Behind each shoulder reducer of our robot lies a room with spur gears in grease. Design the piece that closes the reducer's rear and forms the floor of that room.

Datum: the reducer's rear face and its axis. The case is 660 mm across, with twenty M16 screws on a 622 mm circle, the first at 9°; these also clamp the case to the robot. An O-ring groove in the rear face runs from 555 to 569 mm diameter.

The gear cover's wall stands 10.4 mm from the datum. It carries a 5 mm sealing cord in a groove 3.6 mm deep, which reaches at most 262 mm from the axis. The gears begin 17 mm from the datum. The centre gear is fitted afterwards, with a 110 mm bearing already on its inner end that must pass through.

Two per robot, 60 a year.

Two seals bear on this piece, one on each face, so it is a flat disc and its thickness is the critical size. At 10 mm it leaves 0.4 mm to the cover's wall. The cord then has 3.6 + 0.4 = 4 mm of room, a squeeze of one fifth. The gears stay 7 mm clear.

Plate as rolled can vary by more than that 0.4 mm gap. I laser-cut the disc from S355 and then mill both faces to thickness, which also gives the seals a smooth track.

The outside is 660 mm, like the case. Twenty holes of 17.5 mm take the M16 screws and leave about 10 mm of steel outside them. The O-ring track ends well inside the holes.

The centre hole is 120 mm, so the 110 mm bearing passes with 5 mm all round. Blackening protects the steel without the thickness of paint.

The part in build123d (millimetres):

```python
"""Gear plate."""

from functools import cache
from types import SimpleNamespace as Sizes
from build123d import *

CLEARANCE = {3: 3.4, 4: 4.5, 6: 6.6, 8: 9, 10: 11, 12: 13.5, 16: 17.5, 20: 22, 24: 25}
RV = Sizes(outside=660, spigot=580, carrier=500, length=210, pilot=300, output_r=215, outputs=18, case_r=311, cases=20, plate=10, plate_r=330, wheel_z=228, input=40, ratio=201)
B6212 = (60, 110, 22)


@cache
def make_gear_plate():
    """Closes a shoulder reducer."""
    with BuildPart() as plate:
        with BuildSketch():
            Circle(RV.plate_r)
            Circle(B6212[1] / 2 + 5, mode=Mode.SUBTRACT)
            with PolarLocations(RV.case_r, RV.cases, 9):
                Circle(CLEARANCE[16] / 2, mode=Mode.SUBTRACT)
        extrude(amount=RV.plate)
    return plate.part


result = make_gear_plate()
```
